- Job: carry a small servo's motion to the crank of a robot finger or thumb, pushing and pulling.
- The servo shaft and the knuckle are parallel, 34 mm apart. Horn and crank both have a radius of 13 mm and must stay parallel.
- Servo end: a 2 mm headed pin, fixed in the rod, on which the horn turns. The horn's middle plane lies 2.75 mm beside the rod's.
- Crank end: a 2 mm pin fixed in the crank, in a slot 3.8 mm wide.
- Torque: 0.18 N m at stall. Horn and crank stand between 40° and 140° to the rod.
- At 140° the rod passes the servo's round collar, of 5.8 mm radius about the shaft, which overlaps it sideways.
- 120 a year, for dry rooms.

Equal cranks stay parallel only if the rod's holes are as far apart as the shafts: 34 mm.

The force peaks at the ends of travel, where the lever is 13 x sin 40° = 8.4 mm: 0.18 / 0.0084 = 21.5 N. The horn pulls 2.75 mm off centre, so the eye also bends by 59 N mm. At its pressed hole the section modulus is 5.5 mm³, which gives about 11 MPa, plus 2 MPa of direct stress. Printed PETG carries that, so metal would only add weight.

A thickness of 3.2 mm leaves 0.3 mm on each side in the crank's slot. The eyes are 5.2 mm across, but the bar between them is only 3.6 mm deep. At 140° its edge passes the servo's collar with 8.4 − 1.8 − 5.8 = 0.8 mm to spare; a bar as deep as the eyes would rub.

One hole is reamed to 1.98 mm to grip the headed pin. The other is 2.2 mm and turns on the crank's pin.

CAD program (build123d, mm):

```python
"""Short rod."""

from build123d import *

PIN_FIT = 1.98
PIN_RUN = 2.2
LEAD_IN = 0.3
ROD_T = 3.2
NEAR = 34
ROD_DEPTH = 3.6


def across(x=0):
    """The plane of a digit's side view at x: y along the digit, z toward its back."""
    return Plane.YZ.offset(x)


def bore(place, d, depth, lead_in=0):
    """A hole that goes down from a place's origin, with the lead-in at its mouth."""
    profile = [(0, 0), (d / 2 + lead_in, 0), (d / 2, -lead_in), (d / 2, -depth), (0, -depth)] if lead_in else [(0, 0), (d / 2, 0), (d / 2, -depth), (0, -depth)]
    return place * turned(profile)


def turned(profile):
    """A round solid about z from its (radius, z) corners."""
    with BuildPart() as solid:
        with BuildSketch(Plane.XZ):
            Polygon(*profile, align=None)
        revolve(axis=Axis.Z)
    return solid.part


def facing(at, way):
    """The place whose z points that way: the seat of a screw's head, or the end of a pin."""
    return Plane(at, z_dir=way).location


def pin_holes(points, d, half):
    """Holes across a digit, with a lead-in on the side that the pins come from."""
    return [bore(facing((half, p.X, p.Y), (1, 0, 0)), d, 2 * half, LEAD_IN) for p in points]


length = NEAR
holes = (PIN_FIT, PIN_RUN)

with BuildPart() as link:
    with BuildSketch(across()):
        with Locations((0, 0), (length, 0)):
            Circle(2.6)
        Rectangle(length, ROD_DEPTH, align=(Align.MIN, Align.CENTER))
    extrude(amount=ROD_T / 2, both=True)
    for y, d in zip((0, length), holes):
        add(pin_holes([Vector(y, 0)], d, ROD_T / 2), mode=Mode.SUBTRACT)

result = link.part
```
